The right leg of a toy robot has a hollow thigh in two halves. This is the outboard one, which also fixes the leg to the hip. Positions are from the hip axis at the seam between the halves.

A crank with an 8 mm square, standing on a corner, comes through the inner half from 9.7 mm inboard and ends 7.5 mm outboard. It takes a 2.6 mm screw on its axis. A decorative pad covers the outside: it has a cup 7.4 mm across, whose floor lies under that screw's head, and two 3 mm pegs, 11 and 30.5 mm below the axis.

The inner half has a threaded boss 5.2 mm wide, 1 mm past the seam, 4 mm ahead and 22 mm below; its screw is 8 mm long and must be hidden. The knee is 46 mm below and 6 mm behind, on a journal 7.85 mm across at 12 mm outboard. A 5 mm thick link runs along the seam at the back. The boot's knee disc, 17.8 mm across, begins 12.55 mm outboard, and the boot's collar swings 15° each way inside the thigh's front edge. A motor's two 0.9 mm leads come down inside the thigh and leave at the seam, just ahead of the journal.

The leg must stay on with 30 N pulling the foot outward at the floor, 141 mm below. 100,000 a year.

One screw has to hold crank, thigh and pad, so the three are stacked on the hip axis. The square's socket is blind and ends 7.5 mm outboard. A 1.5 mm web follows, with a 2.8 mm hole for the screw, and then the pad's cup seats at 9 mm. Tightening the screw clamps cup and web on the crank's end. The pull of 30 N then goes through the web into the screw. Acting at the floor, it also tips the leg, with 30 × 141 = 4230 N mm. The square takes that along its 17.2 mm in the two halves: about 370 N toward each end, and at most some 9 MPa on the ABS, which yields near 40.

The half is injection-moulded ABS, 1.2 mm thick, drawn straight outboard. A 13 mm post round the socket stiffens the hip.

The seam's screw sits in a well with its head 3 mm from the seam, where the pad covers it. The well's tube also receives the inner half's boss. The pad's pegs go into 3.15 mm holes, backed by short sockets.

Below, a tongue reaches 12.3 mm outboard and turns on the knee's journal in an 8.05 mm hole. Two shallow windows at the back clear the link. A notch in the tongue's lower front edge, 2.6 mm deep from the seam, lets the leads out, and the hem is arched over the knee disc.

The part in build123d (millimetres):

```python
"""Right thigh outer. x = 0 is the seam and z = 0 the floor, so the hip axis lies at z = 141; -y is ahead.
It is drawn for the left leg and mirrored at the end, which puts outboard on -x."""

import math
from bisect import bisect
from collections import namedtuple
from functools import cache
from itertools import accumulate
from build123d import *

X, Y, Z = (1, 0, 0), (0, 1, 0), (0, 0, 1)
INNER, OUTER = -1, 1  # halves that part across x
LEG_WALL = 1.2
DRAFT = 1.0
SKIN_DRAFT = 2.0
CORE_DRAFT = 0.6  # bosses, ribs and bores
SHUT_DRAFT = 3.0  # edges along which the halves of a mould shut on each other
PLAY, CLOSE_PLAY = 0.3, 0.2  # on the diameter of a running fit, and of the legs' pivots
Screw = namedtuple("Screw", "d head head_height pilot pilot_depth clear boss well tube")
LARGE = Screw(2.6, 4.9, 2.16, 2.1, 20, 2.8, 5.2, 5.3, 7.6)
SPIGOT = 1  # a boss enters the other half's tube so far, which locates the halves
SCREW_SEAT = 3  # from the joint to the screw's head
HIP_Z, HIP_SIDE = 141, 29
LEG_X = 39  # from the robot's middle to the seam of thigh and knee
KNEE_Y, KNEE_Z = 6, 95
HIP_JOURNAL, HIP_SQUARE, HIP_SQUARE_CORNER = 10, 8, 2
HIP_END, HIP_WEB = 7.5, 1.5  # the crank's end, from the thigh's seam, and the thigh's web between it and the pad
THIGH = {
    OUTER: ((95, 15, 15.2, 2.9), (99.3, 16.3, 16, 2.9), (104.5, 17.5, 16.8, 2.9), (110, 18.2, 17.4, 2.8), (118, 18.3, 17.8, 2.7), (129, 17, 16.6, 2.6), (139, 14.5, 14, 2.5), (146, 10.5, 10.3, 2.4), (150, 5.6, 5.6, 2.3),
            (151.2, 2, 2, 2.2)),
    INNER: ((95, 15, 15.2, 2.9), (99.3, 16.3, 16.2, 2.9), (104.5, 17.5, 17.3, 2.9), (110, 18.2, 18.3, 2.8), (117, 18.3, 19, 2.8), (119.8, 18.2, 18.2, 2.8), (121.8, 18.1, 15.2, 2.9), (123.6, 17.9, 11.6, 3.1),
            (126, 17.6, 9.8, 3.3), (129, 17, 9.5, 3.4), (139, 14.5, 9.5, 3.4), (146, 10.5, 9.2, 3.2), (150, 5.6, 6.6, 2.8), (151.2, 2, 3.2, 2.5)),
}
THIGH_FLAT = HIP_SIDE + 0.3 - LEG_X
THIGH_SCOOP = (123, 17, 5)  # the ledge under the pelvis curves up to front and back: its level, how far up and down that reaches, and the rise at the ends
THIGH_HEM = ((-4.2, 99.1), (1.5, 103.8, 3), (11, 103.8, 6), (26, 100))  # level in front, where the boot's collar swings up inside it, and arched over the knee discs
TONGUE_R, TONGUE_HALF = 7.5, 12.3
THIGH_SCREW = (-4, 119)  # under the pad
LINK_WINDOWS = (((7.8, 131.5), (25, 131.5), (25, 155), (7.8, 155)), ((10.5, 91.5), (25, 91.5), (25, 113), (10.5, 113)))
WIRE_PORT, WIRE_PORT_D = (8.5, 132.8), 6.2  # a motor's plug goes through it
PAD_PEGS = ((0, 130), (0, 110.5))
PAD_PEG = 3
PAD_CUP = 7.4
PAD_SEAT = HIP_END + HIP_WEB
LINK_T = 5


def steady(rows, count=160):
    """Closely spaced rows on curves that pass through the given ones and never overshoot them."""
    steps = [math.hypot(b[0] - a[0], max(abs(v - u) for u, v in zip(a[1:4], b[1:4]))) for a, b in zip(rows, rows[1:])]
    rates = [[(v - u) / h for u, v in zip(a, b)] for a, b, h in zip(rows, rows[1:], steps)]
    slopes = [rates[0], *([2 * p * q / (p + q) if p * q > 0 else 0 for p, q in zip(a, b)] for a, b in zip(rates, rates[1:])), rates[-1]]
    run, out = [0, *accumulate(steps)], []
    for i in range(count + 1):
        k = min(bisect(run, s := run[-1] * i / count), len(steps)) - 1
        t, h = (s - run[k]) / steps[k], steps[k]
        out.append([(1 + 2 * t) * (1 - t) ** 2 * a + t * (1 - t) ** 2 * h * p + t * t * (3 - 2 * t) * b + t * t * (t - 1) * h * q for a, b, p, q in zip(rows[k], rows[k + 1], slopes[k], slopes[k + 1])])
    return out


def between(table, at):
    """The row of a table at a value of its first column; the end rows hold beyond its ends."""
    k = min(max(bisect(table, at, key=lambda row: row[0]), 1), len(table) - 1)
    a, b = table[k - 1], table[k]
    t = min(max((at - a[0]) / (b[0] - a[0]), 0), 1)
    return [u + t * (v - u) for u, v in zip(a, b)]


def inset_rows(rows, inset):
    """The rows of the surface that lies inset below the given one (above it, if negative)."""
    fine, out = steady(rows), []
    first, last = fine[0][0], fine[-1][0]
    pick = min if inset > 0 else max
    for row in fine:
        at = first + inset + (row[0] - first) * (1 - 2 * inset / (last - first))
        ball = [(between(fine, at + inset * math.sin(k * math.pi / 20)), inset * math.cos(k * math.pi / 20)) for k in range(-9, 10)]
        low, high, top = (way * pick(way * r[i] - off for r, off in ball) for i, way in ((1, -1), (2, 1), (3, 1)))
        rest = between(fine, at)[4:]
        if min(rest[2] - low, high - rest[2], top - rest[3]) > 1:
            out.append([at, low, high, top, *rest])
    return out


def arch(row, slope, skirt, count=16):
    """Points across one row, from one side of the seam over the top to the other, and a skirt beyond the seam."""
    _, low, high, top, n_low, n_high, apex, seam = row
    sides = []
    for edge, n in ((low, n_low), (high, n_high)):
        reach, rise = edge - apex, top - seam
        lean = math.copysign(min(slope * rise, 0.5 * abs(reach)), reach)
        quarter = [(abs(math.cos(k * math.pi / 120)) ** (2 / n), math.sin(k * math.pi / 120) ** (2 / n)) for k in range(61)]
        sides.append([(edge + lean * skirt / rise, seam - skirt), *((apex + (reach - lean * r) * c, seam + rise * r) for c, r in quarter)])
    line = sides[0] + sides[1][-2::-1]
    table = [(s, *p) for s, p in zip([0, *accumulate(map(math.dist, line, line[1:]))], line)]
    ways = [[(q - p) / skirt * table[-1][0] / count for p, q in zip(a, b)] for a, b in (line[:2], line[-2:])]
    return [between(table, table[-1][0] * k / count)[1:] for k in range(count + 1)], ways


@cache
def skin(rows, along, across, pull, inset=0.0, step=3.2, bend=None):
    """Half a sculpted body, lofted through rows (place along, low edge, high edge, top, fullness low and high, apex, seam).
    It has draft for the pull, and runs on past its seam, where the piece is trimmed. bend(place, across, height) shifts the rows' points along it."""
    along, across, pull = map(Vector, (along, across, pull))
    fine = inset_rows(rows, inset) if inset else steady(rows)
    run = [0, *accumulate(math.hypot(b[0] - a[0], max(abs(v - u) for u, v in zip(a[1:4], b[1:4]))) for a, b in zip(fine, fine[1:]))]
    table, count = [(s, *row) for s, row in zip(run, fine)], max(round(run[-1] / step), 12)
    even = [between(table, run[-1] * k / count)[1:] for k in range(count + 1)]
    draft, wires = math.tan(math.radians(SKIN_DRAFT)), []
    for k, row in enumerate(even):
        a, b = even[max(k - 1, 0)], even[min(k + 1, count)]
        steep = min(math.hypot(1, max(abs(b[1] - a[1]), abs(b[2] - a[2])) / (b[0] - a[0])), 2.5)
        points, ways = arch(row, draft * steep, 1.5 + 0.3 * inset)
        up = pull + along * (draft / 2 * (1 - 2 * k / count))
        points = [along * (row[0] + (bend(row[0], u, h) if bend else 0)) + across * u + up * h for u, h in points]
        curve = Edge.make_spline(points, [across * u + up * h for u, h in ways], parameters=list(range(len(points))), scale=False)
        wires.append(Wire([curve, Edge.make_line(points[-1], points[0])]))
    return Solid.make_loft(wires)


def centred(rows):
    """Full rows from those of a symmetric body (place, half width, top, fullness)."""
    return tuple((at, -half, half, top, n, n, 0, 0) for at, half, top, n in rows)


def spot(axis, u, v, h):
    """A point at h along an axis; u and v are the other two coordinates, in the order x, y, z."""
    return Vector(*{X: (h, u, v), Y: (u, h, v), Z: (u, v, h)}[axis])


def contour(points, axis, h, grow=0.0):
    """The edges of a closed outline through corners (u, v) or (u, v, radius), grown outward all round."""
    corners, edges = [Vector(p[0], p[1]) for p in points], []
    hand = math.copysign(1, sum(a.cross(b).Z for a, b in zip(corners, corners[1:] + corners[:1])))
    stations = []
    for k, (here, point) in enumerate(zip(corners, points)):
        before, after = here - corners[k - 1], corners[(k + 1) % len(corners)] - here
        come, go = before.normalized(), after.normalized()
        out_in, out_go = (Vector(w.Y, -w.X) * hand for w in (come, go))
        tip = here + (out_in + out_go) * (grow / (1 + out_in.dot(out_go)))
        turn = math.atan2(come.cross(go).Z, come.dot(go))
        if len(point) < 3 or abs(turn) < 0.02:
            stations.append([tip])
            continue
        half, convex = math.tan(abs(turn) / 2), math.copysign(1, turn * hand)
        r = max(min(point[2], 0.47 * min(before.length, after.length) / half) + grow * convex, 0.1)
        stations.append([tip - come * r * half, tip + (go - come).normalized() * r * (math.hypot(1, half) - 1), tip + go * r * half])
    stations = [[spot(axis, p.X, p.Y, h) for p in station] for station in stations]
    for station, following in zip(stations, stations[1:] + stations[:1]):
        if len(station) == 3:
            edges.append(Edge.make_three_point_arc(*station))
        edges.append(Edge.make_line(station[-1], following[0]))
    return edges


def walled(rims):
    """The solid between outlines that have the same corners."""
    walls = [Face(Wire.make_polygon((a @ 0, a @ 1, b @ 1, b @ 0))) if a.geom_type == GeomType.LINE else Face.make_surface_from_curves(a, b) for foot, top in zip(rims, rims[1:]) for a, b in zip(foot, top)]
    return Solid(Shell([Face(Wire(rims[0])), *walls, Face(Wire(rims[-1]))]))


def prism(points, axis, start, end, draft=DRAFT, grow=0.0, bevel=0.0):
    """An outline drawn out along an axis; it narrows from start to end by the draft, and its end may be bevelled."""
    foot = contour(points, axis, start, grow)
    if not draft:
        return Solid.extrude(Face(Wire(foot)), Vector(axis) * (end - start))
    grow -= abs(end - start) * math.tan(math.radians(draft))
    tops = [(end - math.copysign(bevel, end - start), grow), (end, grow - bevel)] if bevel else [(end, grow)]
    return walled([foot, *(contour(points, axis, *top) for top in tops)])


def oblong(u0, u1, v0, v1, r=0):
    return [(u, v, r) if r else (u, v) for u, v in ((u0, v0), (u1, v0), (u1, v1), (u0, v1))]


def post(axis, u, v, start, end, d, draft=0.0):
    """A round post or hole along an axis, d across at its start; it widens toward its end by the draft."""
    at = Plane(spot(axis, u, v, start), z_dir=Vector(axis) * (end - start))
    length = abs(end - start)
    return Solid.make_cone(d / 2, d / 2 + length * math.tan(math.radians(draft)), length, at) if draft else Solid.make_cylinder(d / 2, length, at)


def hole(axis, u, v, start, end, d):
    """A cored hole, d across at its mouth."""
    return post(axis, u, v, start, end, d, -CORE_DRAFT)


def turned(profile, axis, u=0.0, v=0.0):
    """A body of revolution from corners (radius, place along the axis) or (radius, place, edge radius), closed along the axis."""
    corners = [*profile, *((0, p[1]) for p in (profile[-1], profile[0]) if p[0])]
    spun = Solid.revolve(Face(Wire(contour(corners, Y, 0))), 360, Axis.Z)
    return spun.moved(Plane(spot(axis, u, v, 0), x_dir=spot(axis, 0.6, 0.8, 0), z_dir=axis).location)


def polar(r, degrees, centre=(0, 0)):
    return centre[0] + r * math.cos(math.radians(degrees)), centre[1] + r * math.sin(math.radians(degrees))


def diamond(flats, turn=0.0, r=0.6):
    """A square that stands on a corner."""
    return [(*polar(flats / math.sqrt(2), turn + 90 * k), r) for k in range(4)]


def beyond(axis, half, seam=((0, 0),)):
    """All that lies on the other side of a half's seam, which is flat or steps with z."""
    line = [(seam[0][1], -400), *((h, z) for z, h in seam if len(seam) > 1), (seam[-1][1], 400)]
    return prism([*line, (-half * 300, 400), (-half * 300, -400)], Y if axis == X else X, -300, 300, 0)


def common(a, b):
    return Compound(a.intersect(b).solids())


def screw_boss(axis, u, v, half, joint=0.0, size=LARGE, reach=45):
    """The boss that takes a screw's thread."""
    tip = joint - half * SPIGOT
    return post(axis, u, v, tip, half * reach, size.boss, CORE_DRAFT).cut(hole(axis, u, v, tip, tip + half * size.pilot_depth, size.pilot))


def screw_tube(axis, u, v, half, joint=0.0, size=LARGE, reach=45):
    """The tube round a screw's well."""
    return post(axis, u, v, joint, half * reach, size.tube, CORE_DRAFT)


def screw_well(axis, u, v, half, joint=0.0, size=LARGE, reach=45):
    """The well for a screw's head, the hole for its shank, and the socket for the other half's boss."""
    r, wide = size.boss / 2 + 0.1, size.well / 2 + reach * math.tan(math.radians(CORE_DRAFT))
    profile = ((r + 0.3, -0.1), (r, 0.3), (r, SPIGOT), (size.clear / 2, SPIGOT), (size.clear / 2, SCREW_SEAT), (size.well / 2, SCREW_SEAT), (wide, reach))
    return turned([(a, joint + half * h) for a, h in profile], axis, u, v)


def stubs(bosses, past):
    """What bosses reach past the seam."""
    return [common(boss, past) for boss in bosses]


def mirrored(part):
    with BuildPart() as other:
        add(part, clean=False)
        mirror(about=Plane.YZ, mode=Mode.REPLACE)
    return other.part


def hip_square(play=0.0):
    """The crank's square, which goes through the thigh's inner half and ends inside the outer one."""
    return prism(diamond(HIP_SQUARE + play, r=HIP_SQUARE_CORNER), X, HIP_SIDE + 0.3 - play, LEG_X + HIP_END, CORE_DRAFT)


def scoop_rise(z, y, height):
    level, reach, rise = THIGH_SCOOP
    return rise * max(1 - ((z - level) / reach) ** 2, 0) ** 2 * abs(y / 16) ** 3 * math.tanh(max(height, 0) / 6) ** 2


def thigh_skin(half, inset=0.0):
    return skin(centred(THIGH[half]), Z, Y, (half, 0, 0), inset, *((1.7, scoop_rise) if half == INNER else ()))


def thigh_body(half, inset=0.0):
    """In front of the knee's tongue the room is open below."""
    tongue = ((KNEE_Y - TONGUE_R, 110), (KNEE_Y - TONGUE_R, KNEE_Z - TONGUE_R, TONGUE_R), (KNEE_Y + TONGUE_R, KNEE_Z - TONGUE_R, TONGUE_R), (KNEE_Y + TONGUE_R, 110))
    (y, z), *rest = THIGH_HEM
    hem = ((-26, z - 3.2), (y + 1.2 + inset, z - 3.2), (y + 1.2 + inset, z + 2)) if inset else ((-26, z), (y, z))
    with BuildPart() as body:
        add(thigh_skin(half, inset))
        add(prism([*hem, *rest, (26, 85), (-26, 85)], X, -half * 3, half * 22, -SHUT_DRAFT, inset), mode=Mode.SUBTRACT)
        add(prism([(*p[:2], *p[2:]) if len(p) > 2 else (p[0], 105.5 + 2.2 * inset) for p in tongue], X, -half * (0.7 + inset), half * (TONGUE_HALF - inset), grow=-inset * 1.05))
    return body.part


def thigh_openings(half):
    """What opens at the seam: the rear link's two windows, and the way for the motor's leads."""
    upper, lower = LINK_WINDOWS
    gap = half * (LINK_T / 2 + 0.8)
    leads = oblong(KNEE_Y - 9, KNEE_Y - 2, 84, KNEE_Z - 1)
    windows = ((upper, gap if half == OUTER else THIGH_FLAT - 1), (lower, gap), (leads, half * 2.6))
    return [prism(outline, X, -half, end, SHUT_DRAFT, abs(end) * math.tan(math.radians(SHUT_DRAFT - DRAFT))) for outline, end in windows]


def thigh_holes(half):
    """Holes along the pull."""
    knee = post(X, KNEE_Y, KNEE_Z, half * 9, half * 14, LARGE.tube + 0.25 + CLOSE_PLAY)
    square = hip_square(0.1).moved(Pos(-LEG_X, 0, HIP_Z))
    if half == INNER:
        return [knee, square, post(X, *WIRE_PORT, THIGH_FLAT - 1, THIGH_FLAT + 5, WIRE_PORT_D + 0.8)]
    return [knee, square, post(X, 0, HIP_Z, 0, 20, LARGE.clear), *(post(X, y, z, 12, 22, PAD_PEG + PLAY / 2) for y, z in PAD_PEGS)]


def thigh(half):
    past = beyond(X, half)
    hip = post(X, 0, HIP_Z, 0, half * 25, HIP_JOURNAL + 3, CORE_DRAFT)
    screw = (screw_boss if half == INNER else screw_tube)(X, *THIGH_SCREW, half)
    sockets = [post(X, y, z, 13, 25, PAD_PEG + 2.6, CORE_DRAFT) for y, z in PAD_PEGS if half == OUTER]
    with BuildPart() as shell:
        add(thigh_body(half))
        if half == INNER:
            add(post(X, 0, HIP_Z, THIGH_FLAT, THIGH_FLAT + 1.2, HIP_JOURNAL + 2, 20))  # runs against the hip block
        add(thigh_body(half, LEG_WALL).cut(hip, screw, *sockets), mode=Mode.SUBTRACT)
        add([past, *thigh_openings(half), *thigh_holes(half)], mode=Mode.SUBTRACT)
        if half == INNER:
            add(stubs([screw], past))
        else:
            add([screw_well(X, *THIGH_SCREW, OUTER), post(X, 0, HIP_Z, PAD_SEAT, 25, PAD_CUP + 0.2, CORE_DRAFT)], mode=Mode.SUBTRACT)
    return shell.part


@cache
def make_left_thigh_outer():
    return thigh(OUTER)


@cache
def make_right_thigh_outer():
    return mirrored(make_left_thigh_outer())


result = make_right_thigh_outer()
```
